Two hydraulic rods raise the moving mast of a 2 t stacker. Each stands on a piston and pushes up the mast's head.

- From the piston's seat to the head's underside: 1,903.25 mm.
- Push: up to 29.5 kN. At full stroke the cylinder is steadied 2,180 mm below the head; count both ends as pinned, with a factor of at least 1.5 against buckling.
- The cylinder's bore is 50 mm. The piston's socket and the rod guide will be bored to suit the rod.
- Fixings: through a 13.5 mm hole in the piston from below, and a 17.5 mm hole in the head from above.
- The rod slides through a rubber seal and a wiper, which are pushed on over its end.
- Indoor dust; years of daily strokes. 600 rods a year.

Buckling sets the diameter. A 40 mm bar pinned over 2,180 mm holds π² x 210,000 x 125,700 / 2,180² = 55 kN, 1.9 times the push. At 36 mm it would be 36 kN, only 1.2 times.

The surface has to run in seals, so I take hardened, hard-chromed shaft bar. It is bought to size and sawn, and needs no turning along its length. Both ends are ground square at 1,903.25 mm, because they carry the push, and get a 3 mm long cone to spare the seals. The cone drops 1 mm a side, to 38 mm, because the seal and wiper for a 40 mm rod are about 38.6 mm inside when free. With a drop of only 0.5 mm a side the end would be 39 mm, and their lips would catch on its sharp edge.

The screws only hold the joints together. The lower end is tapped M12, 28 mm deep, and the upper end M16, 34 mm deep.

CAD program (build123d, mm):

```python
"""Piston rod."""

from functools import cache
from build123d import *

T13 = 12.7
T19 = 19.05
LEG_H = 60
LEG_Z = 18
BASE_Z = LEG_Z + LEG_H
FLOOR_Z = BASE_Z + T13
INNER_TOP = 2085
MAST_Z = FLOOR_Z + T19
ROD_D = 40
FOOT_H = 32
FOOT_SPIGOT = 6
PISTON_H = 40
PISTON_SOCKET = 6
ROD_LEAD_IN = (1, 3)  # drop a side and length; the end must be narrower than the free seals
PISTON_Z = MAST_Z + FOOT_H + FOOT_SPIGOT
ROD_Z = PISTON_Z + PISTON_H - PISTON_SOCKET


def outline(*corners, on=Plane.XY):
    """A closed sketch through corners (u, v) or (u, v, radius)."""
    with BuildSketch() as sketch:
        Polygon(*[c[:2] for c in corners], align=None)
        for u, v, r in (c for c in corners if len(c) == 3 and c[2]):
            fillet(sketch.vertices().sort_by_distance((u, v, 0))[0], r)
    face = sketch.face()
    return on * (face if face.normal_at().Z > 0 else -face)


def turned(*corners):
    """Half the section of a turned piece: corners (diameter, z) or (diameter, z, chamfer)."""
    spots, points = [Vector(c[0] / 2, c[1]) for c in corners], []
    for k, corner in enumerate(corners):
        ends = (spots[k - 1], spots[(k + 1) % len(spots)])
        points += [spots[k] + (e - spots[k]).normalized() * corner[2] for e in ends] if len(corner) == 3 else [spots[k]]
    return outline(*[(p.X, p.Y) for p in points], on=Plane.XZ)


ROD_L = INNER_TOP - ROD_Z


@cache
def make_piston_rod():
    drop, length = ROD_LEAD_IN
    with BuildPart() as bar:
        revolve(turned((0, 0), (ROD_D - 2 * drop, 0), (ROD_D, length), (ROD_D, ROD_L - length), (ROD_D - 2 * drop, ROD_L), (0, ROD_L)), Axis.Z)
        Hole(12 / 2, 28)
        with Locations((0, 0, ROD_L)):
            Hole(16 / 2, 34)
    return bar.part


result = make_piston_rod()
```
